You are designing the near half of a medical cart's outer cover, 40 a year. Datum: the floor under the base's centre; x to the rear, y = 0 at the mid-plane.

It stands on the deck at z = 164, meets the other half at y = 0 and reaches 1,255 mm high, with a hood out to x = -460. Electronics inside reach y = -106 near z = 740, where the outside should stay slim, within 120 mm.

It is held by a 32 mm screw cup at x = 24, z = 217, a countersunk screw on top at (-243, -72, 1,250) and two blocks glued inside its legs. Two handle bars with 20 mm bushes pass at x = 26, z = 740 and 778. A cord hub, 30 mm deep with a 96 mm drum under a 176 mm flange, must sit flush at (-82, -178, 356), facing 18 degrees upward. Its three 3.5 mm screws and an M12 cord grip go through the wall behind it, and a scanner's M16 socket sits in the rear wall at (55, -28, 820). A boom swings through the hood and needs 34 mm each side of the mid-plane. A chamber pod, a console, a lamp on a 26 mm square post at x = -238 and the infills between the legs stay on the cart, each in its own opening. It is wiped with disinfectant and comes off sideways for service.

A cover 1.1 m tall at 40 a year calls for a cheap tool. I vacuum form it from ABS over a single former, then rout, drill and paint it. The wall is 5 mm on average, and is drawn so throughout. The former's sides add about 0.45 m² to a framed sheet of about 1.2 m², which thins it to 1.2 / 1.65 = 0.73 of its thickness. So I start with 7 mm sheet; 5 mm would end near 3.6. The first forming is to be measured at the seam and at the screws.

The former sets the shape. The walls lean 3.5 degrees from the seam outward so the sheet releases. The long outer edge has a 42 mm radius, and the rims of the recesses 9 mm, so the sheet isn't drawn thin over a corner.

The cord store is a dish 220 mm across and 30 mm deep with 32 degree flanks. Its flat floor is still about 174 mm wide, which takes the hub's 96 mm drum. Under the hub's 176 mm flange the dish is about 212 mm across, so 18 mm is left all round for the cord. A shallower finger pocket is formed in the hood's flank.

At z = 740 the outside lies about 116 mm from the mid-plane and the inside 111, which clears the electronics. Where the sheet keeps its full 7 mm the outside is at 118, still within 120. The openings for boom, console, lamp and chamber pod, and the bays between the legs, are routed from the seam's side, with a 20 mm cutter held square to the mid-plane. It leaves 10 mm inside corners where the console's opening cuts into the flank. Elsewhere its end cuts the inside corners square, and they must be so: a 10 mm corner would foul the lamp's post by nearly 3 mm.

The model, in build123d:

```python
"""Near shell."""

import functools
import math
from build123d import *

DOWN = (Align.CENTER, Align.CENTER, Align.MAX)
NEAR, FAR = -1, 1
SIDES = (NEAR, FAR)


def sin(degrees):
    return math.sin(math.radians(degrees))


def cos(degrees):
    return math.cos(math.radians(degrees))


def tan(degrees):
    return math.tan(math.radians(degrees))


def aim(at, way, across=None):
    """A place at a point, with its z along a direction."""
    return Location(Plane(origin=at, x_dir=across, z_dir=way))


CASTOR_H = 152
BASE_T = 12
DECK_Z = CASTOR_H + BASE_T
BAY_FRONT = -237
BAY_REAR = 180
BAY_HALF = 130
BAY_WALL = 5
SHELL_T = 5
SHELL_DRAFT = 3.5
EDGE_R = 42
SEAM = 0.6
OUTLINE = [(-305, 100), (-305, 200), (-294, 305), (-262, 410), (-208, 510), (-171, 620), (-162, 730), (-180, 835), (-232, 932), (-305, 988),
           (-380, 1016), (-435, 1044), (-459, 1098), (-438, 1156), (-375, 1212), (-290, 1247), (-200, 1254), (-115, 1226), (-45, 1151), (12, 1045),
           (48, 915), (58, 780), (58, 620), (66, 505), (110, 427), (188, 376), (262, 332), (306, 262), (316, 180), (316, 100)]  # x, z along the seam
FLANK = [(90, 238), (170, 233), (260, 211), (360, 177), (470, 143), (600, 122), (760, 116), (1000, 114), (1300, 108)]  # z, half width
CROWN_X, CROWN_R = -30, 4500
STORE = Plane((-82, -178, 356), (1, 0, 0), (0, -cos(18), sin(18)))  # the cord store
STORE_D = 220
STORE_DEEP = 30
CORD_HOLE = (58, 34)
HUB_SCREWS = [(38 * cos(a), 38 * sin(a)) for a in (30, 150, 270)]
POCKET = Plane((-384, -98, 1116), (-0.2, 0, 1), (0, -1, 0))  # the finger pocket
POCKET_L, POCKET_W, POCKET_DEEP, RECESS_R = 100, 44, 14, 9
CUP_AT = (24, 217)
CUP_Y = 223.5
CUP_D = 32
LAMP_X = -238
LAMP_NOTCH = 14
TOP_SCREWS = {side: aim((-243, side * 72, 1249.8), (-0.08, side * 0.18, 0.98)) for side in SIDES}  # square to the skin
TOP_HOLE, TOP_SINK = 4, 7.8
POD_NOTCH = [(-270, 492), (-125, 492), (-125, 765), (-270, 765)]
POD_HALF = 78
CONSOLE_NOTCH = [(75, 970), (3, 950), (-56, 1128), (-8, 1162)]
SCANNER_HOLE = aim((55, -28, 820), (1, -0.06, 0.04))
ROUTER_D = 20  # the openings' inside corners, seen from the side, are the router's
PUMP_AT = (-120, 941)
PUMP_D = 64
SENSOR_DX = 62
HANDLE_BOLTS = [(26, 740), (26, 778)]
PIVOT = (-345, 0, 1115)
BOOM_HALF = 32
SLOT_ENDS, SLOT_HALF = (-44, 107), BOOM_HALF + 2  # degrees above level; at each stop the boom is still more than 25 mm from the slot's end, as IEC 60601-1 asks for a finger
HOOK_Y = 50
HOOK_Z = 1122
HOOK_D = 5


def turned(*profile):
    """A solid of revolution about z, from (radius, z) corners."""
    with BuildPart() as piece:
        with BuildSketch(Plane.XZ):
            Polygon(*profile, align=None)
        revolve(axis=Axis.Z)
    return piece.part


def rounded(corners):
    """A sketch through (x, y, radius) corners."""
    with BuildSketch() as sketch:
        Polygon(*[c[:2] for c in corners], align=None)
        for x, y, radius in corners:
            if radius:
                fillet(sketch.vertices().sort_by_distance((x, y, 0))[0], radius)
    return sketch.sketch if sketch.face().normal_at().Z > 0 else Sketch([-sketch.face()])


def across(sketch, y0, y1):
    """A side view (x, z) drawn out from y0 to y1."""
    with BuildPart() as piece:
        extrude(Plane.XZ.offset(-y0) * sketch, amount=y1 - y0, dir=(0, 1, 0))
    return piece.part


def grown(sketch, by):
    with BuildSketch() as larger:
        add(sketch)
        if by:
            offset(amount=by, kind=Kind.ARC if by > 0 else Kind.INTERSECTION)
    return larger.sketch


def shifted(points, by, count=90):
    """Points on a curve that runs at a distance beside the spline through the given ones."""
    line = Edge.make_spline([Vector(*p) for p in points])
    return [line.position_at(k / count) + line.tangent_at(k / count).cross(Vector(0, 0, 1)) * by for k in range(count + 1)]


def other_side(piece):
    return piece.mirror(Plane.XZ)


@functools.cache
def half_body(inset):
    """The near half of the cart as one solid, smaller all round by inset."""
    crown = Axis((CROWN_X, CROWN_R, 0), (0, 0, 1))
    with BuildPart() as flank:
        with BuildSketch(Plane.YZ.offset(CROWN_X)):
            with BuildLine():
                side = Spline(*shifted([(-half, z) for z, half in FLANK], inset, 30))
                Polyline(side @ 1, (600, (side @ 1).Y), (600, (side @ 0).Y), side @ 0)
            make_face()
        revolve(axis=crown, revolution_arc=16)
    with BuildPart() as half:
        for deep in (-10, 260):
            with BuildSketch(Plane.XZ.offset(deep)):
                with BuildLine():
                    rim = Spline(*shifted(OUTLINE, inset + deep * tan(SHELL_DRAFT)))
                    Polyline(rim @ 1, ((rim @ 1).X, 60), ((rim @ 0).X, 60), rim @ 0)
                make_face()
        loft()
        add(flank.part.rotate(crown, -8), mode=Mode.INTERSECT)
        split(bisect_by=Plane.XY.offset(DECK_Z - 20 - inset))
        fillet(half.edges().filter_by(lambda edge: edge.center().Y < -50).sort_by(SortBy.LENGTH)[-1], EDGE_R - inset)
    return half.part


def dish(plane, long, wide, deep, flank, corner, inset):
    """What a recess takes out of the skin."""
    floor = wide - 2 * deep * tan(flank) + 2 * inset * tan(45 - flank / 2)
    with BuildPart() as hollow:
        with BuildSketch(plane.offset(-deep - inset)):
            SlotOverall(floor + long - wide, floor) if long > wide else Circle(floor / 2)
        extrude(amount=deep + 30, taper=-flank)
        fillet(hollow.faces().sort_by(Axis(plane.origin, plane.z_dir))[0].edges(), corner + inset)
    return hollow.part


@functools.cache
def side_body(side, inset):
    """The half body with its finger pocket and, on the near side, the cord store. Both lie at -y."""
    recesses = [dish(STORE, STORE_D, STORE_D, STORE_DEEP, 32, 8, inset)] if side == NEAR else []
    with BuildPart() as half:
        add(half_body(inset))
        for recess in recesses + [dish(POCKET, POCKET_L, POCKET_W, POCKET_DEEP, 30, 6, inset)]:
            before = half.part
            add(recess, mode=Mode.SUBTRACT)
            fillet(new_edges(before, recess, combined=half.part), RECESS_R - inset)
    return half.part


def skin(outer, inner, gap):
    """The wall between two half bodies, open at the deck and at gap from the middle."""
    hem = DECK_Z + SEAM / 2
    halves = [half.split(Plane.XY.offset(hem)).split(Plane.XZ.offset(gap)) for half in (outer, inner)]
    is_cut = lambda face: face.geom_type == GeomType.PLANE and min(abs(face.center().Z - hem), abs(face.center().Y + gap)) < 0.01
    cuts = [half.faces().filter_by(is_cut).sort_by(SortBy.AREA) for half in halves]
    rims = [rim for out, within in zip(*cuts) for rim in (out - within).faces()]
    return Solid(Shell(rims + [face for half in halves for face in half.faces() if not is_cut(face)]))


def openings():
    """What the router takes out of each shell: name, outline in side view, depth from the middle."""
    low, high = SLOT_ENDS
    slot = [(-reach * cos(angle), reach * sin(angle)) for reach, angle in ((60, low), (150, low), (190, (low + high) / 2), (175, high), (60, high))]
    box = lambda x0, x1, z0, z1: [(x0, z0), (x1, z0), (x1, z1), (x0, z1)]
    return [("front bay", box(-340, BAY_FRONT + BAY_WALL, 130, 490), BAY_HALF + BAY_WALL),
            ("rear bay", box(BAY_REAR - BAY_WALL, 350, 130, 420), BAY_HALF + BAY_WALL),
            ("chamber pod", POD_NOTCH, POD_HALF),
            ("console", CONSOLE_NOTCH, 125),
            ("boom slot", at_pivot(slot), SLOT_HALF),
            ("lamp", box(LAMP_X - LAMP_NOTCH, LAMP_X + LAMP_NOTCH, 1225, 1280), LAMP_NOTCH)]


def opening(name, play=0):
    outline, deep = next((outline, deep) for called, outline, deep in openings() if called == name)
    return across(grown(rounded([(*p, ROUTER_D / 2) for p in outline]), -play), play - deep, deep - play)


def shell_windows(side):
    """Round holes that the router cuts across the cart: x, z, diameter."""
    pump = [(*PUMP_AT, PUMP_D + 4), (PUMP_AT[0] + SENSOR_DX, PUMP_AT[1], 34)] if side == FAR else []
    return [(x, z, ROUTER_D) for x, z in HANDLE_BOLTS] + pump


def shell_holes(side):
    """Holes that are drilled in a jig: place with z outward, diameter, depth."""
    holes = [(aim((CUP_AT[0], side * (CUP_Y + 8), CUP_AT[1]), (0, side, 0)), CUP_D + 1, 24)]
    if side == FAR:
        return holes + [(aim((-460, HOOK_Y, HOOK_Z), (-1, 0, 0)), HOOK_D + 2, 22)]
    floor = Location(STORE.offset(1 - STORE_DEEP))
    return holes + [(floor * Pos(*p), 4, 10) for p in HUB_SCREWS] + [(floor * Pos(*CORD_HOLE), 13, 10), (SCANNER_HOLE * Pos(0, 0, 3), 16.5, 14)]


def at_pivot(points):
    return [(PIVOT[0] + x, PIVOT[2] + z) for x, z in points]


side = NEAR

wall = skin(side_body(side, 0), side_body(side, SHELL_T), SEAM / 2)
with BuildPart() as shell:
    add(wall if side == NEAR else other_side(wall))
    for name, _, _ in openings():
        add(opening(name), mode=Mode.SUBTRACT)
    for place, d, deep in [(aim((x, side * 130, z), (0, side, 0)), d + 0.05, 60) for x, z, d in shell_windows(side)] + shell_holes(side):
        with Locations(place):
            Cylinder(d / 2, deep, rotation=(0, 0, 40), align=DOWN, mode=Mode.SUBTRACT)
    with Locations(TOP_SCREWS[side]):
        add(turned((0, 1), (TOP_SINK / 2 + 1, 1), (TOP_HOLE / 2, (TOP_HOLE - TOP_SINK) / 2), (TOP_HOLE / 2, -9), (0, -9)), mode=Mode.SUBTRACT)

result = shell.part
```
